Design a folding blade for a two-bladed drone propeller, 584 mm in diameter with about 224 mm of pitch, turning anticlockwise seen from above.

The blade's pivot lies 30 mm from the shaft, parallel to it. It turns on a brass bush, 8 mm outside and 8 mm long, that runs on a 5 mm screw. Two plates 10 mm apart hold the screw, with a 1 mm washer, 10 mm across, on each side of the blade. A 6 mm post stands between the plates, 14 mm from the pivot toward the shaft. The blade must swing more than 90 degrees either way, so that it can lie along the arm.

Hover is at about 4,960 rpm and the peak at 6,650. At the peak each blade lifts 52 N and pulls outward with an estimated 2.4 kN. It meets dust, spray and sun. We build 2,400 a year of this hand.

The outward pull is nearly fifty times the lift, so the root comes first. The eye is moulded round the brass bush, whose 8 x 8 mm of bearing area takes 2.4 kN at 38 MPa. The eye is 20 mm across, which clears the post by 1 mm as the blade swings. It is 8 mm thick under the washers and 6 mm at the rim. Its net section beside the bush is about 83 mm2, or 29 MPa.

PA6-GF30 moulds this twisted shape in one shot at 2,400 a year. The mould parts along the chords and is gated at the root.

From a flat neck that runs flush into the eye, the blade twists to 20 degrees and widens to about 54 mm at 66 mm from the pivot. It then tapers to 10.6 mm at the tip, at 7 degrees, where speed is highest. Thickness falls from 5.7 to 1.5 mm, which keeps mass away from the tip and so limits the pull. The trailing edge stays 0.8 mm thick so that it fills.

CAD program (FreeCAD, mm):

```python
"""Blade CCW."""

import math
import FreeCAD as App
import Part
from FreeCAD import Vector


def tan(degrees):
    return math.tan(math.radians(degrees))


PROP_D = 584
PIVOT_X = 30
POST_L = 10
WASHER_T = 1
ROOT_D = 20
ROOT_T = 6
BUSH_D = 8
BUSH_L = POST_L - 2 * WASHER_T
ROOT_SEAT_D = 12
ROOT_SEAT_FOOT = 15
BLADE_ROWS = [(2, 9, -9, 4.8, 0), (12, 11, -12, 5.7, 2), (25, 12.5, -18.5, 5.4, 12), (43, 14.5, -27.5, 4.7, 20), (66, 17, -33.5, 4.4, 20), (100, 17.5, -31, 4, 16),
              (150, 15.5, -24, 3.4, 12), (200, 13, -16.5, 2.7, 9), (238, 11, -10.5, 2.1, 8), (255, 9, -8, 1.8, 7), (PROP_D / 2 - PIVOT_X, 4, -6.5, 1.5, 7)]
BLADE_EDGE = 0.8


def turned(points):
    """A solid of revolution from its half section: (radius, height) about Z."""
    corners = [Vector(r, 0, z) for r, z in points]
    profile = Part.Face(Part.makePolygon(corners + [corners[0]]))
    return profile.revolve(Vector(0, 0, 0), Vector(0, 0, 1), 360)


hand = 1

sections = []
for x, lead, trail, thick, pitch in BLADE_ROWS:
    points = []
    for side, shares in ((0.68, (1, 0.8, 0.55, 0.3, 0.12, 0.03, 0)), (-0.32, (0.03, 0.12, 0.3, 0.55, 0.8, 1))):
        for share in shares:
            y, belly = lead + (trail - lead) * share, side if pitch > 5 else math.copysign(0.5, side)
            fullness = 2.6 * math.sqrt(share) * (1 - share)
            points.append(Vector(x, hand * y, y * tan(pitch) + belly * (thick - BLADE_EDGE / 2) * fullness + math.copysign(BLADE_EDGE / 2, side) * math.sqrt(share)))
    curve = Part.BSplineCurve()
    curve.interpolate(Points=points, Parameters=[float(i) for i in range(len(points))])
    sections.append(Part.Wire([curve.toShape(), Part.LineSegment(points[-1], points[0]).toShape()]))

blade = Part.makeLoft(sections, True, False, False, 8)
face = [(ROOT_D / 2 - 0.05, ROOT_T / 2), (ROOT_SEAT_FOOT / 2, ROOT_T / 2), (ROOT_SEAT_D / 2, BUSH_L / 2), (0, BUSH_L / 2)]
root = turned([*[(r, -z) for r, z in reversed(face)], (ROOT_D / 2, 0), *face])
piece = blade.fuse(root).removeSplitter()
piece = piece.cut(Part.makeCylinder(BUSH_D / 2, BUSH_L, Vector(0, 0, -BUSH_L / 2)))

result = piece
Part.show(result)
```
